- Carries two sealed lead-acid blocks end to end across a mower that works on slopes of up to 45°.
- Each block: 77 × 181 × 167 mm, 5.9 kg. Makers' sizes vary by up to 2 mm over.
- Two upright M6 rods, one beyond each outer end of the pair, pull a strap down onto the blocks and need anchoring here.
- Datum: front face and top of a 30 mm square steel cross tube with 4 mm corner radii. The tray hangs from this tube alone.
- Ahead of it, an alternator can come to 87 mm from the tube's face.
- Higher up, 41 mm above the tube's top, two track motors come to 83 mm from its face, in front of the blocks' outer ends.
- Below, a moving deck rises to 64 mm under the tube's top. Two screw ends on it, 79 mm ahead of the tube's face and 80 mm apart, rise to 58.5 mm under it.
- Shocks from rough ground: allow 5 g.
- Rain and grass. 500 a year.

Holding 11.8 kg from one side calls for a stiff rear wall, so the tray is folded from one 2 mm S235 sheet with all four sides up. It needs no tool of its own.

The floor measures 84 × 404 mm outside. That leaves 80 mm inside for blocks of 77 to 79 mm, and keeps 3 mm from the alternator. The rear wall is 50 mm high. It overlaps the tube's face by 24 mm and is welded there. The floor's underside lies 8 mm above the raised deck's sheet and 2.5 mm above its screw ends. The rods' nuts go in from below, and the rods may stand out 5 mm under the floor, which leaves 3 mm over the sheet.

At 5 g the blocks load the tray's rear with 11.8 × 9.81 × 5 × 42 mm = 24 N m. On the rear bend alone, some 390 mm long and 2 mm thick, that would be about 94 N/mm².

A front wall of 28 mm stops the blocks sliding forward, and side walls of 50 mm, as high as the rear wall, carry the tray's front. Their rear edges are welded to the tube's face too, and all four corners are welded above their reliefs, which stay open as drains. Two 8.7 mm holes, 375 mm apart, take press-in M6 nuts for the rods, which stand 3.5 mm clear of nominal blocks and stop them sliding sideways.

Blocks that lay against the front wall would stand only 1 mm from the track motors. If the rear bend alone held the tray, at 5 g the 27 mm of rear wall below the tube would bend by 24,300 × 27 / (210,000 × 261) = 0.012 rad, and the floor by up to 24,300 × 42 / (2 × 210,000 × 261) = 0.009 rad. That would tip the blocks about 2 mm forward at the motors' height: they would touch.

With the side walls welded to the tube, the front wall bears half of the blocks' 579 N as a beam between them. It sags by 5 × 290 × 400³ / (384 × 210,000 × 3,660) = 0.3 mm, which tips the blocks by 0.4 mm. Each side wall brings at most 12 N m to the tube's flat, where 20 mm of weld with a 1.4 mm throat bears 6 × 12,150 / (1.4 × 20²) = 130 N/mm².

A strip of hard PVC, 24 × 360 mm, is glued inside the front wall to fill the 1 to 3 mm ahead of the blocks. Its thickness is chosen in steps of 0.5 mm to suit the make of block. The blocks then stand at least 2 mm from the motors, and 1.6 mm at 5 g.

The model, in CadQuery:

```python
"""Battery tray. x runs to the rear, and the floor's underside is z = 0: the cross tube's front face lies at x = 337 and its top at z = 56."""

import cadquery as cq

SIDES = (-1, 1)
UP = (True, True, False)
CLINCH = {5: (6.4, 8.7, 2), 6: (8.7, 11, 4)}  # self-clinching nuts: hole, body, height
CORNER_GAP = 0.5  # where two folded walls meet
WALL_X, FLOOR_Z = 337, 300  # the cross tube's front face, and its top above the ground, as TRAY_Z is
BATTERY = (77, 181, 167)
TRAY_X, TRAY_Y, TRAY_Z, TRAY_T = (253, WALL_X), 202, 244, 2  # tray and rods take blocks that are 2 over size
BATTERY_X = sum(TRAY_X) / 2
BATTERY_ROD_Y = BATTERY[1] + 6.5


def folded(plane, t, xs, highs):
    """The section of a sheet on the plane's x axis between xs, with its ends folded up so high; the inner radius is t."""
    (x0, x1), (high0, high1) = xs, highs
    return (
        plane.moveTo(x0, high0)
        .lineTo(x0, 2 * t)
        .tangentArcPoint((2 * t, -2 * t))
        .lineTo(x1 - 2 * t, 0)
        .tangentArcPoint((2 * t, 2 * t))
        .lineTo(x1, high1)
        .lineTo(x1 - t, high1)
        .lineTo(x1 - t, 2 * t)
        .tangentArcPoint((-t, -t))
        .lineTo(x0 + 2 * t, t)
        .tangentArcPoint((-t, t))
        .lineTo(x0 + t, high0)
        .close()
    )


def pan(xs, half, t, ends, sides):
    """A sheet on z = 0 between xs and to +-half, with its ends and sides folded up so high."""
    middle, length = sum(xs) / 2, xs[1] - xs[0]
    part = folded(cq.Workplane("XZ"), t, xs, ends).extrude(half - 3 * t, both=True)
    part = part.union(
        folded(cq.Workplane("YZ", origin=(middle, 0, 0)), t, (-half, half), (sides, sides))
        .extrude(length / 2 - 3 * t, both=True)
    )
    for way, x, high in zip(SIDES, xs, ends):  # the walls close the corners above the reliefs
        part = part.union(
            cq.Workplane("XY", origin=(middle, way * (half - t / 2), 3 * t))
            .box(length, t, sides - 3 * t, centered=UP)
        )
        part = part.union(
            cq.Workplane("XY", origin=(x - way * t / 2, 0, 3 * t))
            .box(t, 2 * (half - t - CORNER_GAP), high - 3 * t, centered=UP)
        )
    return part


high = FLOOR_Z - TRAY_Z - 6  # rear and side walls, which are all welded to the tube's face
tray = (
    pan(TRAY_X, TRAY_Y, TRAY_T, (28, high), high)  # a packing strip inside the front wall takes up the blocks' slack
    .copyWorkplane(cq.Workplane("XY", origin=(0, 0, TRAY_T)))
    .pushPoints([(BATTERY_X, s * BATTERY_ROD_Y) for s in SIDES])
    .hole(CLINCH[6][0])
)

result = tray
```
